The body side of a small classroom robot car. It holds up one end of the roof bar, and should look like a car while leaving the electronics in view. Pupils fit it with soldering irons.

Sizes in mm: y along the car towards the rear, h above the deck's top.

- Deck: 1.6 thick, with slots 7.1 x 1.8 along y at y -57.5 and 60.
- Wheels turning below: 42 diameter, centred at h -6.8, y -27.5 and 30.
- Roof bar: its end is a flat tab 10 wide and 1.6 thick, centred at y 13.2, h 51.7.
- Loads from the bar: 15 N down, or 15 N sideways.
- Room: 160 long, and up to h 67.
- Indoor use; 6,000 a year.

Pupils have only irons, so the panel must solder to both neighbours. Etched and routed 1.6 mm FR4 with tinned lands does that, and its curved outline costs no tool.

Two tabs, 5.6 wide and 4.8 long, pass through the deck and stand 3.2 mm out below for the solder. A sideways push loads the rear one most: 0.6 x 15 x 51.7 = 465 N mm, or 195 MPa, against about 350 for the laminate.

The wheel arches have a radius of 26.4 and clear the tyres by 4 mm. The roof line rises to 56.2 above the deck, so that it passes over the bar's slot. Two windows show the electronics. The front one leaves only about 2 mm of panel under that slot, and there is about as little above it. This is a weak place, which the soldered bar stiffens. The empty sloping slot at y -18.9 has about 2 mm on each side too, and the hole at y 35.4 has 1.8 mm above it, with nothing to stiffen either.

Three further slots and six 3 mm holes complete the panel.

The model, in CadQuery:

```python
"""Side panel, drawn flat: the model's x is the car's y, its y is the height h above the deck's top, and its z is the panel's thickness."""

import math
import cadquery as cq

T = 1.6  # laminate
SLOT = 1.8  # width of a slot that takes a board
SLOT_ENDS = 1.5  # a slot is this much longer than its tab: 1 for its round ends, 0.5 of play
RELIEF = 0.5  # radius routed into the root of a tab, so that its shoulder seats
LEAD_IN = 0.5  # chamfer on the tip of a tab
TAB_L = 4.8  # tabs that the buyer solders
MID = 1.25  # half-way between the axles
CORNER_R = 1
PANEL_TAB_W = 5.6
PANEL_TABS = (MID - 58.75, MID + 58.75)
ROOF = (78, [(-62.5, 0), (-42, 25), (-27.5, 35), (5, 54), (60.5, 44.5)])
TAIL = (-83, [ROOF[1][-1], (60, 32), (61, 12), (64.5, 0)])
ARCHES = (108, [(55, 0), (13.5, 12.5), (-11, 12.5), (-52.5, 0)])
PILLAR = (18.5, 25.2)  # between the windows
WINDOW_TOP = (53, [(-24, 28), (-6.5, 42.3), (PILLAR[0], 48.7)])
WINDOW_SILL = (-124, [(PILLAR[0], 29.5), (-8.5, 23), WINDOW_TOP[1][0]])
REAR_WINDOW = [(PILLAR[1], 49), (37.5, 47), (49, 42.3), (50.3, 35.5), (45.5, 27.3), (36, 30.8), (PILLAR[1], 31.5)]  # corner, arc, corner ...
PANEL_HOLE_D, PANEL_HOLE_PITCH = 3, 12
PANEL_HOLE_PAIRS = [(-45.7, 16.8, 45), (29.4, 51.6, 0), (54.8, 19.5, 90)]  # middle and direction of each pair
BAR_Y, BAR_HIGH = 13.2, 51.7
PANEL_SLOTS = [(BAR_Y, BAR_HIGH, 0), (-18.9, 37.8, 45), (sum(PILLAR) / 2, 37.6, 90), (54.8, 37.6, 90)]
BAR_TAB_W = 10


def pair(apart):
    return (-apart / 2, apart / 2)


def heading(degrees):
    return cq.Vector(math.cos(math.radians(degrees)), math.sin(math.radians(degrees)), 0)


def line(a, b):
    return cq.Edge.makeLine(cq.Vector(*a), cq.Vector(*b))


def arcs(start, points):
    """A run of arcs, each tangent to the one before."""
    way = heading(start)
    run = []
    for a, b in zip(points, points[1:]):
        run.append(cq.Edge.makeTangentArc(cq.Vector(*a), way, cq.Vector(*b)))
        way = run[-1].tangentAt(1)
    return run


def plate(edges):
    """A plate of the laminate's thickness with these edges as its outline."""
    return cq.Workplane("XY").newObject([cq.Wire.assembleEdges(edges)]).toPending().extrude(T)


def with_tabs(blank, places, width, length):
    """The blank with a solder tab at each place along its lower edge."""
    reliefs = [(y + x, 0) for y in places for x in pair(width + 2 * RELIEF)]
    tabbed = blank.cut(cq.Workplane("XY").pushPoints(reliefs).circle(RELIEF).extrude(T))
    for y in places:
        tab = (
            cq.Workplane("XY", origin=(y, 0, 0))
            .polyline([
                (-width / 2, 0),
                (-width / 2, LEAD_IN - length),
                (LEAD_IN - width / 2, -length),
                (width / 2 - LEAD_IN, -length),
                (width / 2, LEAD_IN - length),
                (width / 2, 0),
            ])
            .close()
            .extrude(T)
        )
        tabbed = tabbed.union(tab)
    return tabbed


PANEL_HOLES = [(y + s * heading(turn).x, h + s * heading(turn).y) for y, h, turn in PANEL_HOLE_PAIRS for s in pair(PANEL_HOLE_PITCH)]

blank = plate(
    arcs(*ROOF)
    + arcs(*TAIL)
    + [line(TAIL[1][-1], ARCHES[1][0])]
    + arcs(*ARCHES)
    + [line(ARCHES[1][-1], ROOF[1][0])]
)
front_window = (
    plate(arcs(*WINDOW_TOP) + [line(WINDOW_TOP[1][-1], WINDOW_SILL[1][0])] + arcs(*WINDOW_SILL))
    .edges("|Z")
    .edges("<X or >X")
    .fillet(CORNER_R)
)
rear_window = (
    cq.Workplane("XY")
    .moveTo(*REAR_WINDOW[0])
    .threePointArc(*REAR_WINDOW[1:3])
    .threePointArc(*REAR_WINDOW[3:5])
    .threePointArc(*REAR_WINDOW[5:7])
    .close()
    .extrude(T)
    .edges("|Z")
    .fillet(CORNER_R)
)

panel = with_tabs(blank, PANEL_TABS, PANEL_TAB_W, TAB_L).cut(front_window).cut(rear_window)
for y, h, turn in PANEL_SLOTS:
    panel = panel.cut(cq.Workplane("XY").moveTo(y, h).slot2D(BAR_TAB_W + SLOT_ENDS, SLOT, turn).extrude(T))
panel = panel.cut(cq.Workplane("XY").pushPoints(PANEL_HOLES).circle(PANEL_HOLE_D / 2).extrude(T))

result = panel
```
